This is the top plate of a firefighting robot's hull, under its tilting fan. 60 a year, outdoors, wet.

Datum: the fan's hinge axis over the centreline, x forward; z = 0 on two rails at y = ±(445 to 535), x = −160 to 925.
- Rail threads M8: x = 150, 400, 650, 900 at y = ±510; hatch, x = 270, 570, 870 at y = ±460.
- Hinge blocks: M16 into the rails at (±60, ±460), 8 kN each, up or down.
- Tilt cylinders, 80 across, y = ±600: their axes swing from x = 615 to 818. Tank fillers and filter: centred at x = 380 and 490, same y.
- Engine below: needs a 600 × 850 opening under the hatch.
- Oil bosses, 25: (45, −30/45/120). Grommets, 90: (250, ±590). Beacons, M12: (−75, ±620). Cable clips, M5 threads: (25, −352/−312/352).
- Air grille: behind x = −30 within y = ±400; M6 at (−8, ±210).
- Front cover: x = 939, M6 at y = ±150, z = −15.
- Side covers: from y = ±661.

The hinge forces go through M16 screws into the rails, so the plate is only squeezed between block and rail. It needs stiffness between its screws and enough metal for small threads. 4 mm of S235 gives the M5 clip screws 0.8 diameters of thread.

The plate is 1,320 wide. The engine opening is 635 × 870 with 30 mm corners, which keeps its edges inside the hatch's screw rows. On each side one notch, 532 long and open to the edge, serves cylinder, filler and filter together. It clears the cylinder by about 4 mm on the inside and at the front. At the rear the plate is cut back between y = ±400 for the air grille.

The front edge is folded down by 33 mm. The fold stiffens the free edge and gives the front cover an upright face for its two screws.

Everything is laser-cut from one sheet with a single bend. The M5 holes are tapped in a jig. Then the three oil bosses are welded in, and a weld nut behind each of the four 6.6 mm holes for the M6 screws of grille and front cover.

The model, in CadQuery:

```python
"""Deck. The origin is on the ground, 1,096 under the rails' tops and 650 ahead of the hinge axis."""

import cadquery as cq

SIDES = (-1, 1)
CLEAR = {6: 6.6, 8: 9, 12: 13.5, 16: 17.5}

DECK_Z, DECK_T, DECK_Y = 1100, 4, 660
DECK_FRONT, DECK_REAR, DECK_BAY_X = 289, -760, -680
RAIL_TOP = DECK_Z - DECK_T
NOSE_Z = 1065
POD_Y = 400
FILLER_WAY = 50  # the deck's notches run on over the return filter, and this far past the centres of the filler caps
DECK_SCREWS = [(x, s * 510) for s in SIDES for x in (-500, -250, 0, 250)]
HATCH_X, HATCH_Y, HATCH_LAP = (-425, 260), 475, (25, 40)  # over the engine; it lifts off with the duct raised
HATCH_SCREWS = [(x, s * 460) for s in SIDES for x in (-380, -80, 220)]
WELL_SCREWS_Y = (-150, 150)
GRILLE_SCREWS_Y = (-210, 210)
BEACON = (-725, 620)
HINGE = (-650, 1140)
BLOCK_Y = 460
BLOCK_BOLT = 60
RAM_X, RAM_Y = 150, 600
P_CLIP_X, P_CLIPS_Y = HINGE[0] + 25, (-352, 352, -312)  # their screws
PORT_D = 25
DECK_PORTS = [(-605, 45), (-605, -30), (-605, 120)]
TANK_X = -300
FILLER_X = 30
DECK_WAY = (-400, 590)
DECK_HOLE = 90


def opening(xs, ys, radius):
    """A cutter through the deck between limits, its upright edges rounded."""
    (x0, x1), (y0, y1) = sorted(xs), sorted(ys)
    return (
        cq.Workplane("XY", origin=((x0 + x1) / 2, (y0 + y1) / 2, RAIL_TOP - 1))
        .rect(x1 - x0, y1 - y0)
        .extrude(DECK_T + 2)
        .edges("|Z")
        .fillet(radius)
    )


lip = NOSE_Z + 2
bend = 2 * DECK_T  # outer radius

# the sheet, bent down at the front
part = (
    cq.Workplane("XZ")
    .moveTo(DECK_REAR, DECK_Z)
    .lineTo(DECK_FRONT - bend, DECK_Z)
    .tangentArcPoint((DECK_FRONT, DECK_Z - bend), relative=False)
    .lineTo(DECK_FRONT, lip)
    .lineTo(DECK_FRONT - DECK_T, lip)
    .lineTo(DECK_FRONT - DECK_T, DECK_Z - bend)
    .tangentArcPoint((DECK_FRONT - bend, RAIL_TOP), relative=False)
    .lineTo(DECK_REAR, RAIL_TOP)
    .close()
    .extrude(DECK_Y, both=True)
)

# the bay at the rear
part = part.cut(
    cq.Workplane("XY", origin=(DECK_REAR, 0, RAIL_TOP - 1))
    .rect(2 * (DECK_BAY_X - DECK_REAR), 2 * POD_Y)
    .extrude(DECK_T + 2)
)

for s in SIDES:  # the tilt cylinders swing in these slots
    part = part.cut(opening((TANK_X + FILLER_X - FILLER_WAY, RAM_X + 62), (s * (RAM_Y - 44), s * (DECK_Y + 30)), 20))
part = part.cut(
    opening((HATCH_X[0] + HATCH_LAP[0], HATCH_X[1] - HATCH_LAP[0]), (HATCH_LAP[1] - HATCH_Y, HATCH_Y - HATCH_LAP[1]), 30)
)

part = (
    part.copyWorkplane(cq.Workplane("XY", origin=(0, 0, DECK_Z)))
    .pushPoints(DECK_SCREWS + HATCH_SCREWS)
    .hole(CLEAR[8])
    .pushPoints([(HINGE[0] + a * BLOCK_BOLT, s * BLOCK_Y) for a in SIDES for s in SIDES])
    .hole(CLEAR[16])
    .pushPoints([(BEACON[0], s * BEACON[1]) for s in SIDES])
    .hole(CLEAR[12])
    .pushPoints([(DECK_WAY[0], s * DECK_WAY[1]) for s in SIDES])  # mist hose and leads to the duct
    .hole(DECK_HOLE)
    .pushPoints([(P_CLIP_X, y) for y in P_CLIPS_Y])
    .hole(5)
    .pushPoints(DECK_PORTS)
    .hole(PORT_D)
    .pushPoints([(DECK_BAY_X + 22, y) for y in GRILLE_SCREWS_Y])
    .hole(CLEAR[6])
    .copyWorkplane(cq.Workplane("YZ", origin=(DECK_FRONT, 0, 0)))
    .pushPoints([(y, lip + 14) for y in WELL_SCREWS_Y])
    .hole(CLEAR[6])
)

result = part
```
